At the hip of a powered exoskeleton a stop pin, moving with the thigh, runs in a slot of a fixed hip plate. Fingers and clothing must be kept out of that slot.

Datum: the hip axis and the plate's inboard face.
- The plate is 8 thick, with an edge radius of 43. The slot lies between radii 30 and 47, so it breaks through the edge. It reaches 84° to each side of its middle.
- The pin sweeps out to radius 46.5 and ends 0.3 below the inboard face.
- A round cover of radius 50 turns with the thigh. Its edge stands 9 outboard of the datum face and must not rub.
- Inside radius 23 is a well for screws that must stay reachable.
- Up to 5 mm is free toward the wearer's hip.
- Loads are only knocks and the press of a hand. Twenty a year.

The slot is open on two sides, inboard and at the rim, so the guard is an L-shaped ring segment that closes both. It spans 204°, which covers the slot's 168° and leaves sound metal under a screw at each end.

The floor is 1.5 thick and stands 0.6 off the plate, which leaves 0.9 to the end of the pin. A lip at radius 26 to 28 touches the plate and shuts the inner edge, outside the screw well. The rim, also 1.5 thick, has an inside radius of 48.5: 2 mm clear of the pin's sweep. It ends 8 outboard of the datum face, 1 mm short of the turning cover, and continues the cover's outline.

With the L alone, the guard's two ends are open: between the plate's edge and the rim a gap 5.5 wide and 8.6 high leads to the slot, about 15 mm further in. That is too narrow for a finger, but a cord or a fold of clothing can get through to the pin. So each end has a wall 1.5 thick, as high as the rim and reaching from it in to radius 43.5, which is 0.5 clear of the plate.

Two M3 screws at radius 36 pass through small bosses that fill the 0.6 gap, so the floor isn't bent as they tighten. A thin curved part with little load and twenty a year suits PA12 printed from powder, without a mould.

CAD program (CadQuery, mm):

```python
"""Hip guard. Closes the stop's notch inboard, at both ends, and at the rim up to the cover's skirt.
z runs outboard along the hip axis, with the plate's inboard face at z = -15.5; the notch's middle lies toward +y."""

import math
import cadquery as cq

HIP_RANGE = (-20, 120)
CLEARANCE = {3: 3.4, 4: 4.5, 5: 5.5, 6: 6.6}  # ISO 273 medium
RETAINER_T = 7
OUTPUT_FACE = -RETAINER_T - 0.5
NECK_BEND = 21
STOP_OFFSET = 14
WALL = 1.5
COVER_ROWS = [(22, 50, 117, 20.5), (33, 50, 98, 19), (44, 49, 74, 17), (52, 46.5, 53, 16), (56.5, 43, 39, 15), (58.5, 38.5, 30, 13)]
COVER_BOSS = 8
HIP_PLATE_T = 8


def polar(radius, angle):
    return radius * math.cos(math.radians(angle)), radius * math.sin(math.radians(angle))


def both_sides(points):
    return [(side * x, y) for side in (-1, 1) for x, y in points]


HIP_PLATE_BACK = OUTPUT_FACE - HIP_PLATE_T
HIP_NECK = 270 - NECK_BEND
HIP_STOP_ANGLE = HIP_NECK - STOP_OFFSET
HIP_NOTCH = [HIP_STOP_ANGLE - HIP_RANGE[1] - 1, HIP_STOP_ANGLE - HIP_RANGE[0] + 1]
GUARD_SPAN = (HIP_NOTCH[1] - HIP_NOTCH[0]) / 2 + 24
GUARD_SCREWS, GUARD_FLOOR = both_sides([polar(36, 90 - GUARD_SPAN)]), HIP_PLATE_BACK - 0.6

rim, floor, half = 2 * COVER_ROWS[0][1], GUARD_FLOOR, GUARD_SPAN + 7
guard = (
    cq.Workplane("XZ")
    .moveTo(26, HIP_PLATE_BACK)
    .lineTo(26, floor - WALL)
    .lineTo(rim / 2 - 2, floor - WALL)
    .tangentArcPoint((rim / 2, floor - WALL + 2), relative=False)
    .lineTo(rim / 2, OUTPUT_FACE)
    .lineTo(rim / 2 - WALL, OUTPUT_FACE)
    .lineTo(rim / 2 - WALL, floor)
    .lineTo(28, floor)
    .lineTo(28, HIP_PLATE_BACK)
    .close()
    .revolve(2 * half, (0, 0, 0), (0, 1, 0))
    .rotate((0, 0, 0), (0, 0, 1), 90 - half)
)

# a wall shuts each end, from the rim in to 0.5 off the plate's edge
end_wall = (
    cq.Workplane("XY")
    .box((rim - WALL) / 2 - 43.5, WALL, OUTPUT_FACE - floor, centered=False)
    .translate((43.5, 0, floor))
    .rotate((0, 0, 0), (0, 0, 1), 90 - half)
)
guard = guard.union(end_wall).union(end_wall.mirror("YZ"))

bosses = (
    cq.Workplane("XY", origin=(0, 0, floor))
    .pushPoints(GUARD_SCREWS)
    .circle(COVER_BOSS / 2)
    .extrude(HIP_PLATE_BACK - floor)
)
screw_holes = (
    cq.Workplane("XY", origin=(0, 0, floor - WALL))
    .pushPoints(GUARD_SCREWS)
    .circle(CLEARANCE[3] / 2)
    .extrude(HIP_PLATE_BACK - floor + WALL)
)
guard = guard.union(bosses).cut(screw_holes)

result = guard
```
